Three pressed pieces at the heart of a castor's swivel, a plate and two ball cups, must be held together for good and must not turn on each other.

Measured from the plate's upper seat, downward:
- the stack is 4.8 mm thick, with a hexagonal hole 9.2 mm across flats right through;
- above the seat there is a flat recess 15.5 mm across and 5.5 mm deep, and nothing may stand out of it;
- below the stack there is a flat 13 mm across.

What it bears:
- 112 N of pull when the castor stands loaded, and about 380 N when it is shoved sideways;
- a twist of 5.3 N m between lower cup and plate, when someone shoves the locked castor.

It is fitted by hand at a bench press, from below, with the castor upside down. The place is indoors and sometimes damp. We need 500,000 a year, and the shop has no grinding.

The pull is small; the twist decides the shape. A round rivet would pass 5.3 N m by friction only, so the shank is a hexagon, 9 mm across flats, with 0.2 mm of play in the holes. Its shear is about 5,300 / (0.19 × 9³) = 38 MPa, which soft steel bears easily.

Soft steel is also what the joint needs, because the lower end is spread cold after the pieces are stacked. I choose C10C, cold-headed from wire and zinc plated.

The head is 13 mm across and 1.8 mm high with a slight dome, and stays 3.7 mm below the mouth of the recess. It also gives the pin a broad foot to stand on during assembly.

The shank is as long as the stack, 4.8 mm. The spread end is 12.6 mm across and 2 mm high, with a rounded edge, and just fits the 13 mm flat. Head and end both overlap the hexagon all round, so the stack is clamped solid.

The part in FreeCAD (millimetres):

```python
"""Kingpin."""

import math

import FreeCAD as App
import Part
from FreeCAD import Vector

PLATE_T = 2
CUP_T = 1.2
LOCK_T = 1.6
KING_HEAD_D, KING_HEAD_H = 13, 1.8
KING_AF, KING_END_D, KING_END_H = 9, 12.6, 2  # its hexagon keys the lower cup to the plate
KING_GRIP = PLATE_T + CUP_T + LOCK_T
KING_CROWN_R, KING_RIM_R = 10, 0.8

# The head slopes from its flat top down to the rim, with both corners rounded
top_x = KING_HEAD_D / 4
rim_x, rim_z = KING_HEAD_D / 2, KING_HEAD_H * 0.75
slope = math.atan2(KING_HEAD_H - rim_z, rim_x - top_x)
crown = KING_CROWN_R * math.tan(slope / 2)
rim = KING_RIM_R * math.tan((math.pi / 2 - slope) / 2)


def arc_point(center, radius, angle):
    return center + Vector(radius * math.cos(angle), 0, radius * math.sin(angle))


crown_center = Vector(top_x - crown, 0, KING_HEAD_H - KING_CROWN_R)
rim_center = Vector(rim_x - KING_RIM_R, 0, rim_z - rim)
normal = math.pi / 2 - slope

p0 = Vector(0, 0, KING_HEAD_H)
p1 = Vector(top_x - crown, 0, KING_HEAD_H)
p2 = Vector(top_x + crown * math.cos(slope), 0, KING_HEAD_H - crown * math.sin(slope))
p3 = Vector(rim_x - rim * math.cos(slope), 0, rim_z + rim * math.sin(slope))
p4 = Vector(rim_x, 0, rim_z - rim)
p5 = Vector(rim_x, 0, 0)
p6 = Vector(0, 0, 0)

profile = Part.Wire([
    Part.LineSegment(p0, p1).toShape(),
    Part.Arc(p1, arc_point(crown_center, KING_CROWN_R, normal + slope / 2), p2).toShape(),
    Part.LineSegment(p2, p3).toShape(),
    Part.Arc(p3, arc_point(rim_center, KING_RIM_R, normal / 2), p4).toShape(),
    Part.LineSegment(p4, p5).toShape(),
    Part.LineSegment(p5, p6).toShape(),
    Part.LineSegment(p6, p0).toShape(),
])
head = Part.Face(profile).revolve(Vector(0, 0, 0), Vector(0, 0, 1), 360)

corner_r = KING_AF / 2 / math.cos(math.pi / 6)
corners = [arc_point(Vector(0, 0, 0), corner_r, i * math.pi / 3) for i in range(6)]
hexagon = Part.makePolygon([Vector(c.x, c.z, 0) for c in corners + corners[:1]])
grip = Part.Face(hexagon).extrude(Vector(0, 0, -KING_GRIP))

end = Part.makeCylinder(KING_END_D / 2, KING_END_H, Vector(0, 0, -KING_GRIP - KING_END_H))
bottom = [e for e in end.Edges if e.BoundBox.ZMax < -KING_GRIP - KING_END_H / 2]
end = end.makeFillet(KING_END_H * 0.7, bottom)

result = head.fuse(grip).fuse(end)
Part.show(result)
```
